The rotor core of a ten-pole servo motor is a 24 mm long pack of identical sheets, closed by one end sheet with five plain 1.5 mm holes, which take the last pegs; 47 of these sheets go into each motor, about 2.35 million a year. The core is pressed on a knurled shaft of 17.05 mm and carries ten magnets, each 8.2 mm wide and 2.5 mm thick with a flat base 14.3 mm from the axis and edges 0.9 mm thick, evenly spaced from 0°, inside a wrap whose bore is 31.8 mm between the magnets and 33.6 mm over their crowns. It passes on 2.23 N m at up to 6000 rpm, and the pack must hold together while it is handled and pressed.

Millions of flat, identical sheets call for a progressive die. I stamp them from 0.5 mm M400-50A. The bore and the magnet seats are cut at one stroke, so the magnets run true to the shaft.

The bore is 17 mm, a grip of 0.05 mm on the knurl. The outside is 30.6 mm, with ten flats 8.3 mm wide. Between them the rim stands about 0.4 mm above each seat: enough to locate a magnet sideways, and lower than its 0.9 mm edge.

Five half-sheared pegs of 1.5 mm, 0.25 mm high, press into the pits of the next sheet with 0.02 mm of grip, so the die gives out a finished pack without glue or rivets. They lie on a 23 mm circle under the middle of every second magnet, where the least flux runs round the core. Between bore and seats 5.8 mm of iron remains.

CAD program (build123d, mm):

```python
"""Rotor lamination."""

import math
from build123d import *

DIMPLE_RISE, DIMPLE_GRIP = 0.5, 0.02  # interlocks: their height as a share of the sheet, and their interference
POLES = 10
ROTOR_SHEET_T = 0.5
CORE_D, CORE_BORE, MAGNET_SEAT = 30.6, 17, 14.3
CORE_DIMPLES, CORE_DIMPLE_CIRCLE, CORE_DIMPLE_D = 5, 23, 1.5
MAGNET_W = 8.2
MAGNET_T = 2.5
MAGNET_PLAY = 0.1


def polar(radius, angle):
    return radius * math.cos(math.radians(angle)), radius * math.sin(math.radians(angle))


def spots(circle, count, angle):
    """Evenly spaced points on a pitch circle."""
    return [polar(circle / 2, angle + k * 360 / count) for k in range(count)]


ROTOR_DIMPLES = spots(CORE_DIMPLE_CIRCLE, CORE_DIMPLES, 0)


def circles(places, d, z):
    with BuildSketch(Plane.XY.offset(z)) as sketch:
        with Locations(*places):
            Circle(d / 2)
    return sketch.sketch


def core_section():
    with BuildSketch() as sketch:
        Circle(CORE_D / 2)
        Circle(CORE_BORE / 2, mode=Mode.SUBTRACT)
        with PolarLocations(MAGNET_SEAT, POLES):
            Rectangle(MAGNET_T, MAGNET_W + MAGNET_PLAY, align=(Align.MIN, Align.CENTER), mode=Mode.SUBTRACT)
    return sketch.sketch


section = core_section()
thickness = ROTOR_SHEET_T
places = ROTOR_DIMPLES
d = CORE_DIMPLE_D
last = False

with BuildPart() as sheet:
    extrude(section, thickness)
    extrude(circles(places, d, 0), thickness if last else DIMPLE_RISE * thickness, mode=Mode.SUBTRACT)
    if not last:
        extrude(circles(places, d + DIMPLE_GRIP, thickness), DIMPLE_RISE * thickness)

result = sheet.part
```
